Needed 20,000 times a year: the upper arm of a folding monitor stand, which carries the head that holds the screen. With the elbow axis as datum, the tilt axis is 164 mm up and 18 mm forward. At both axes the neighbour is a fork 55 mm wide between ears with a 5 mm radius, 87 mm wide overall; from each side comes a spring sleeve with knurled collars of up to 7.58 mm over the crests, 23 mm long at the elbow and 17 mm at the tilt. Straight, the arm butts on the lower arm's end, level with the elbow axis. Folded back through 180°, it must lie flat on the lower arm's back, 2 mm from the axis. The lower arm's ears stand 3 mm proud of that back and run down to 15 mm from the axis. The head, its fork 18 mm deep from the axis, folds down in front, and the cone on its face then reaches 10 mm behind the tilt axis. Tipped back, the head needs a stop. Bending at the elbow reaches 8 N m. It stands beside matt silver laptops.

Folding decides the section. A flat blade lies from 2 to 8 mm ahead of the elbow axis: its back then meets the lower arm, and its front is exactly 10 mm from the tilt axis, where the folded head comes to rest. A neck cranked at 45° carries the tilt knuckle forward.

All this is one profile, so the arm is extruded in 6061-T6, sawn to 87 mm, milled and anodised. Both ends are cut back to tongues 54 mm wide, 0.5 mm clear of the forks at each side. The blade's shoulders beside the neck end 5 mm below the tilt axis and stop the head when it tips back.

Just above the elbow only the tongue has the full 6 mm: 8 N m on 54 × 6 mm gives about 25 MPa, a small load for this alloy.

The knuckles have a 5 mm radius. Their 7.5 mm sleeve seats are bored from both sides and meet in the middle, leaving 1.25 mm of wall.

CAD program (FreeCAD, mm):

```python
"""Upper arm. The inner member of the elbow and of the tilt hinge; its neck is cranked forward so that the head folds onto it."""

from math import cos, radians, sin, sqrt, tan
import FreeCAD as App
import Part
from FreeCAD import Vector

ARM_W = 87
ARM_EDGE = 0.8
DIE_R = 0.4
UPPER_L, UPPER_T = 164, 6
KNUCKLE_R, KNUCKLE_GAP, TONGUE_W = 5, 0.4, 54
EAR_TAIL = 10
NECK_ANGLE = 45
FORK_L = 18
CONE_H = 4
PAD_T = 1
SEAT_D = 7.5
ELBOW_Y = UPPER_T / 2  # this far behind the lower arm's middle, the arms fold back to back
UPPER_FRONT = -KNUCKLE_R - ELBOW_Y
TILT_Y = UPPER_FRONT - KNUCKLE_R - PAD_T - CONE_H  # the folded head's cone lies on the upper arm
RELIEF_TAIL = EAR_TAIL + 1


def upper_profile():
    """The arm with the corner radii of an extrusion die."""
    half = UPPER_T / 2
    middle = UPPER_FRONT + half
    back = UPPER_FRONT + UPPER_T
    top = UPPER_L - KNUCKLE_R
    angle = radians(NECK_ANGLE)
    crank_z = UPPER_L - (middle - TILT_Y) / tan(angle)
    s, c = sin(angle), cos(angle)
    reach = sqrt(KNUCKLE_R**2 - half**2)  # from the tilt axis to where the neck meets the knuckle
    x = -ARM_W / 2

    front_bottom = Vector(x, UPPER_FRONT, 0)
    elbow_start = Vector(x, -KNUCKLE_R, 0)
    elbow_end = Vector(x, back, sqrt(KNUCKLE_R**2 - back**2))
    back_top = Vector(x, back, top)
    tilt_axis = Vector(x, TILT_Y, UPPER_L)
    along = Vector(0, s, -c)  # down the neck
    up = Vector(0, c, s)  # square to the neck
    tilt_start = tilt_axis + along * reach + up * half
    tilt_end = tilt_axis + along * reach - up * half
    crank = Vector(x, UPPER_FRONT, crank_z - half * tan(angle / 2))

    # The arm's top edge runs straight into the notch above the neck, arc to arc.
    lip = Vector(x, UPPER_FRONT + DIE_R, top - DIE_R)
    drop = (lip - tilt_axis).dot(up) - half - DIE_R
    notch = lip - up * drop - along * sqrt((2 * DIE_R) ** 2 - drop**2)
    to_notch = (notch - lip).normalize()
    lip_start = lip + Vector(0, 0, DIE_R)
    lip_middle = lip + (to_notch + Vector(0, 0, 1)).normalize() * DIE_R
    lip_end = lip + to_notch * DIE_R
    notch_middle = notch - (to_notch + up).normalize() * DIE_R
    notch_end = notch - up * DIE_R

    section = Part.Wire([
        Part.LineSegment(front_bottom, elbow_start).toShape(),
        Part.Arc(elbow_start, Vector(x, KNUCKLE_R, 0), elbow_end).toShape(),
        Part.LineSegment(elbow_end, back_top).toShape(),
        Part.LineSegment(back_top, lip_start).toShape(),
        Part.Arc(lip_start, lip_middle, lip_end).toShape(),
        Part.Arc(lip_end, notch_middle, notch_end).toShape(),
        Part.LineSegment(notch_end, tilt_start).toShape(),
        Part.Arc(tilt_start, tilt_axis - along * KNUCKLE_R, tilt_end).toShape(),
        Part.LineSegment(tilt_end, crank).toShape(),
        Part.LineSegment(crank, front_bottom).toShape(),
    ])
    profile = Part.Face(section).extrude(Vector(ARM_W, 0, 0))

    corners = [front_bottom, elbow_start, elbow_end, back_top, tilt_start, tilt_end, crank]
    middles = [p + Vector(ARM_W / 2, 0, 0) for p in corners]
    edges = [
        e for e in profile.Edges
        if any((e.CenterOfMass - m).Length < 0.001 for m in middles)
    ]
    return profile.makeFillet(DIE_R, edges)


arm = upper_profile()

# room for the ears at both ends
relief_w = (ARM_W - TONGUE_W) / 2
relief_r = KNUCKLE_R + KNUCKLE_GAP
for x in (TONGUE_W / 2, -ARM_W / 2):
    a = Vector(x, -relief_r, 0)
    b = Vector(x, relief_r, 0)
    c = Vector(x, relief_r, RELIEF_TAIL)
    d = Vector(x, -relief_r, RELIEF_TAIL)
    slot = Part.Wire([
        Part.Arc(a, Vector(x, 0, -relief_r), b).toShape(),
        Part.LineSegment(b, c).toShape(),
        Part.Arc(c, Vector(x, 0, RELIEF_TAIL + relief_r), d).toShape(),
        Part.LineSegment(d, a).toShape(),
    ])
    elbow_relief = Part.Face(slot).extrude(Vector(relief_w, 0, 0))
    tilt_relief = Part.makeBox(
        relief_w,
        4 * UPPER_T,
        2 * FORK_L,
        Vector(x, UPPER_FRONT - 4 * UPPER_T, UPPER_L - FORK_L),
    )
    arm = arm.cut(elbow_relief).cut(tilt_relief)

# Chamfers along both edges of the arm's front.
for x in (-ARM_W / 2, ARM_W / 2):
    diamond = Part.makePolygon([
        Vector(x + ARM_EDGE, UPPER_FRONT, 0),
        Vector(x, UPPER_FRONT + ARM_EDGE, 0),
        Vector(x - ARM_EDGE, UPPER_FRONT, 0),
        Vector(x, UPPER_FRONT - ARM_EDGE, 0),
        Vector(x + ARM_EDGE, UPPER_FRONT, 0),
    ])
    arm = arm.cut(Part.Face(diamond).extrude(Vector(0, 0, UPPER_L)))

# The seats for the sleeves in both sides of each hinge's inner member meet in the middle.
for y, z in ((0, 0), (TILT_Y, UPPER_L)):
    seat = Part.makeCylinder(SEAT_D / 2, TONGUE_W, Vector(-TONGUE_W / 2, y, z), Vector(1, 0, 0))
    arm = arm.cut(seat)

result = arm.removeSplitter()
Part.show(result)
```
